A servo motor turns the first axis of a robot through one pair of spur gears and a 42:1 reducer behind them, and you have the small gear of the pair. All distances run along the shaft from the motor's flange face.

The motor shaft is 32 mm in diameter and ends at 70 mm. Its key is 10 mm wide, stands 3 mm proud and lies between 24 and 67 mm. The wheel has 88 teeth of module 3 with a 20° pressure angle, is 25 mm wide and lies between 47 and 72 mm. Its axis is 162 mm from the motor's. The gear goes in with the motor, through a 76 mm hole.

Peak torque is 80 Nm in both directions, at speeds up to about 3,400 rpm, in gear oil. The robot reverses all day, so the gear must not work loose. 300 are needed a year.

The centre distance fixes the tooth count: 2 x 162 / 3 - 88 = 20 teeth. The tip diameter is 66 mm and passes the 76 mm hole.

At 80 Nm the tooth force is 80 / 0.030 = 2.7 kN. Over 25 mm of face that is about 110 MPa at the root, which is easy for 16MnCr5. Case hardening is for wear under constant reversing.

The blank is turned, then hobbed, broached, hardened and ground in the bore. The teeth are 30 mm wide, so they cover the wheel with 5 mm over. An 18 mm hub lengthens the grip on the shaft. At 48 mm it is smaller than the 52.5 mm root circle, so the hob runs out freely.

The bore is 31.96 mm and is shrunk on warm, so the key doesn't hammer. About 6 mm of metal remains between the keyway's corners and the tooth root.

CAD program (build123d, mm):

```python
"""Pinion. z = 0 is the hub's end, 24 mm from the motor's flange face; z runs away from the motor."""

import math
from collections import namedtuple
from build123d import *

def polar(radius, angle, centre=(0, 0)):
    return centre[0] + radius * math.cos(math.radians(angle)), centre[1] + radius * math.sin(math.radians(angle))


def ring(pitch_d, count, first=0, centre=(0, 0)):
    return [polar(pitch_d / 2, first + 360 * k / count, centre) for k in range(count)]


Motor = namedtuple("Motor", "square length spigot flange_t m holes shaft_d shaft_l key")
BIG = Motor(190, 300, 180, 15, 12, ring(215, 4, 45), 32, 70, (10, 8, 5, 22))
GEAR_M = 3
PINION_Z = 20
PINION_L = 48
PINION_HUB = 18
BACKLASH = 0.15
PINION_BORE = BIG.shaft_d - 0.04


def across(axis, level=0):
    if isinstance(axis, Plane):
        return axis.offset(level)
    return {"x": Plane.YZ.offset(level), "y": Plane.XZ.offset(-level), "z": Plane.XY.offset(level)}[axis]


def spot(axis, level, at=(0, 0)):
    return across(axis, level).from_local_coords(tuple(at))


def polygon(points, r=0):
    face = Face(Wire.make_polygon([(*p, 0) for p in points]))
    return face.fillet_2d(r, face.vertices()) if r else face


def oblong(u0, u1, v0, v1, r=0):
    return polygon([(u0, v0), (u1, v0), (u1, v1), (u0, v1)], r)


def pad(axis, sketch, a, b, mode=Mode.ADD):
    sketches = sketch if isinstance(sketch, list) else [sketch]
    extrude([across(axis, a) * s for s in sketches], abs(b - a), (spot(axis, b) - spot(axis, a)).normalized(), mode=mode)


def window(axis, sketch, a, b):
    pad(axis, sketch, a, b, Mode.SUBTRACT)


def turned(profile):
    revolve(Plane.XZ * polygon([(d / 2, z) for d, z in profile]), Axis.Z)


def keyway(d, key, a, b):
    window("z", oblong(0, d / 2 + key[1] - key[2] + 0.3, -key[0] / 2, key[0] / 2), a, b)


def flank(module, teeth, backlash):
    """Radii and half angles along an involute tooth, from root to tip."""
    pitch_r, angle = module * teeth / 2, math.radians(20)
    base, root, tip = pitch_r * math.cos(angle), pitch_r - 1.25 * module, pitch_r + module
    unroll = lambda r: math.tan(math.acos(base / r)) - math.acos(base / r)
    start = max(base, root)
    radii = [start + (tip - start) * f for f in (0, 0.15, 0.4, 0.7, 1)]
    points = [(r, math.degrees((math.pi * module / 2 - backlash) / (2 * pitch_r) + unroll(pitch_r) - unroll(r))) for r in radii]
    return [(root, points[0][1])] * (root < base) + points


def hobbed(module, teeth, a, b, backlash=BACKLASH):
    side, edges = flank(module, teeth, backlash), []
    for middle in (360 * k / teeth for k in range(teeth)):
        for way in (-1, 1):
            points = [Vector(polar(r, middle + way * half)) for r, half in side]
            edges += [Edge.make_spline(points[-5:])] + [Edge.make_line(*points[:2])] * (len(points) > 5)
        (root, foot), (tip, land) = side[0], side[-1]
        edges.append(Edge.make_three_point_arc(*(polar(tip, middle + t) for t in (-land, 0, land))))
        edges.append(Edge.make_three_point_arc(*(polar(root, middle + t) for t in (foot, 180 / teeth, 360 / teeth - foot))))
    window("z", Face(Wire.make_circle(module * (teeth / 2 + 2)), [Wire(edges)]), a, b)


tip = GEAR_M * (PINION_Z + 2)
with BuildPart() as pinion:
    turned([(PINION_BORE + 2, 0), (48, 0), (48, PINION_HUB), (tip, PINION_HUB), (tip, PINION_L), (PINION_BORE + 2, PINION_L), (PINION_BORE, PINION_L - 1), (PINION_BORE, 1)])
    hobbed(GEAR_M, PINION_Z, PINION_HUB, PINION_L)
    keyway(BIG.shaft_d, BIG.key, 0, PINION_L)

result = pinion.part
```
